Between two upright plates, 228 mm apart inside, a support must carry a cable-tension sensor and a roller bracket; 60 a year. Take the centre of the measuring sheave, midway between the plates, as zero: x sideways, y to the rear, z up. Screws through the plates come in at y -35.25, z 13 and -13 (M5). The sensor bolts to a rear-facing surface at y -56.25, with M5 screws at x -94 and -79, z 0. The bracket's M5 screws sit at x 16.7 and -16.7, y -19, z -59, on a surface that faces up and leans 22 degrees to the rear. The sheave pushes forward with 230 N at x 0. Seen from the side, the 3.5 mm cable comes up square to the bracket's surface, through y 1.6, z -67.5, and must run clear. It reaches the bracket's rollers slanting up to 30 degrees sideways, and at its full 600 N pushes them to either side with 300 N at y 8, z -51. Nothing may stand further forward than y -73.

Three surfaces in different directions have to be joined by something stiff. One T-shaped blank of 6 mm 5052, bent three times, does it without welds that would distort it.

Two ears, 32 mm deep, lie against the plates. The 46 mm high web between them carries the sensor. From its middle an 80 mm wide tongue goes down and bends back to the slanted seat for the bracket. Inside bend radii are 9 mm, one and a half times the thickness, so the sheet doesn't crack.

The sheave's push reaches the web at one side, through the sensor's screws. Each plate takes 115 N, and the web's moment beside the screws is about 22 N m. The rollers' side push acts 44 mm behind the ears' screws. Shared by both plates, it puts 150 N sideways on each, 24 mm behind the web's middle, and 57 N forward on one and back on the other. That adds about 6 N m beside the sensor's screws, 28 N m in all. Less their holes, the section has 243 mm³, so the stress is about 115 MPa, roughly 60% of yield.

Screw holes are drilled and tapped after bending, since bends would shift them. 6 mm is enough for M5 threads in ears and tongue, so no loose nuts are needed.

The model, in CadQuery:

```python
"""Sensor bridge. The brief's zero, the centre of the measuring sheave, lies here at x 0, y -26.75, z 334.4 (SENSE_AT); its height follows from the belt of the cable guide below."""

import math
import cadquery as cq

CHEEK_X = 114
DRUM_Y, DRUM_Z = 70, 132
TETHER_D = 3.5
HTD3 = dict(pitch=3, belt=9, back=0.8, land=0.38, groove=(2, 1.84, 1.28, 0.88), face=10.3, rim=1.2, hub=7.5, tooth=((0.35, 1.15), (0.65, 0.94), (0.88, 0.55), (1.1, 0)))
GUIDE_TEETH = (24, 72, 130)
RISE = 22
ROD_BELOW = 55
SHEAVE_ROOT = 50
SHEAVE_R = (SHEAVE_ROOT + TETHER_D) / 2
ROLLER_HUB = (9, 8)
ROLLER_X = 16.7
BRACKET_HOLE = 18
BRIDGE_T, BRIDGE_R, BRIDGE_Y, BRIDGE_BAND, BRIDGE_EAR, BRIDGE_TONGUE, BRIDGE_SCREW_Y, TONGUE_BELOW = 6, 9, -83, 46, 32, 80, -62, 62
CELL_FIXED = (-94, -79)
CLEAR = {3: 3.4, 4: 4.5, 5: 5.5, 6: 6.6}


def sin(angle):
    return math.sin(math.radians(angle))


def cos(angle):
    return math.cos(math.radians(angle))


def belt_centres(form, teeth):
    """The distance between the axes at which the belt is taut."""
    r1, r2, c = teeth[0] * form["pitch"] / math.tau, teeth[1] * form["pitch"] / math.tau, 100
    for _ in range(20):
        a = math.asin((r1 - r2) / c)
        c = (form["pitch"] * teeth[2] - r1 * (math.pi + 2 * a) - r2 * (math.pi - 2 * a)) / (2 * math.cos(a))
    return c


SCREW_AT = (DRUM_Y - belt_centres(HTD3, GUIDE_TEETH), DRUM_Z)
ROD_AT = (SCREW_AT[0] - ROD_BELOW * sin(RISE), SCREW_AT[1] - ROD_BELOW * cos(RISE))
SENSE_AT = (-SHEAVE_R, (SHEAVE_R * (2 - cos(RISE)) - ROD_AT[0] * cos(RISE) + ROD_AT[1] * sin(RISE)) / sin(RISE))
TONGUE_AT = (SENSE_AT[0] + SHEAVE_R * cos(RISE) - TONGUE_BELOW * sin(RISE), SENSE_AT[1] - SHEAVE_R * sin(RISE) - TONGUE_BELOW * cos(RISE))  # where the tether passes the bridge
BRIDGE_SCREWS = [(BRIDGE_SCREW_Y, SENSE_AT[1] + dz) for dz in (-13, 13)]
BRIDGE_KNEE = TONGUE_AT[1] + (TONGUE_AT[0] - BRIDGE_Y) * sin(RISE) / cos(RISE)
BRIDGE_TOE = (TONGUE_AT[0] - ROLLER_HUB[1] / 2 * cos(RISE), TONGUE_AT[1] + ROLLER_HUB[1] / 2 * sin(RISE))
UPHILL = (0, sin(RISE), cos(RISE))
BRACKET = cq.Plane(origin=(0, *BRIDGE_TOE), xDir=(1, 0, 0), normal=UPHILL)
BRACKET_FEET = [(s * ROLLER_X, -BRACKET_HOLE) for s in (-1, 1)]

ear, z = CHEEK_X - BRIDGE_T, SENSE_AT[1]

# the band with its two ears
inside = (
    cq.Workplane("XY", origin=(0, BRIDGE_Y, z))
    .box(2 * ear, BRIDGE_EAR, BRIDGE_BAND, centered=(True, False, True))
    .edges("|Z and <Y")
    .fillet(BRIDGE_R)
)
band = (
    cq.Workplane("XY", origin=(0, BRIDGE_Y - BRIDGE_T, z))
    .box(2 * CHEEK_X, BRIDGE_EAR + BRIDGE_T, BRIDGE_BAND, centered=(True, False, True))
    .edges("|Z and <Y")
    .fillet(BRIDGE_R + BRIDGE_T)
    .cut(inside)
)

# the tongue, bent at the knee
back = BRIDGE_Y - BRIDGE_T
knee = BRIDGE_KNEE - BRIDGE_T * math.tan(math.radians((90 - RISE) / 2))
toe = (BRIDGE_TOE[0] - BRIDGE_T * sin(RISE), BRIDGE_TOE[1] - BRIDGE_T * cos(RISE))
tongue = (
    cq.Workplane("YZ")
    .polyline([(BRIDGE_Y, z), (BRIDGE_Y, BRIDGE_KNEE), BRIDGE_TOE, toe, (back, knee), (back, z)])
    .close()
    .extrude(BRIDGE_TONGUE / 2, both=True)
    .edges(cq.selectors.NearestToPointSelector((0, BRIDGE_Y, BRIDGE_KNEE)))
    .fillet(BRIDGE_R)
    .edges(cq.selectors.NearestToPointSelector((0, back, knee)))
    .fillet(BRIDGE_R + BRIDGE_T)
)

# holes for the cheek screws, the load cell and the roller bracket
cheek_holes = cq.Workplane("YZ").pushPoints(BRIDGE_SCREWS).circle(5 / 2).extrude(CHEEK_X, both=True)
cell_holes = (
    cq.Workplane("XZ", origin=(0, BRIDGE_Y, z))
    .pushPoints([(x, 0) for x in CELL_FIXED])
    .circle(CLEAR[5] / 2)
    .extrude(BRIDGE_T)
)
tongue_holes = cq.Workplane(BRACKET).pushPoints(BRACKET_FEET).circle(5 / 2).extrude(-BRIDGE_T)

result = band.union(tongue).cut(cheek_holes).cut(cell_holes).cut(tongue_holes)
```
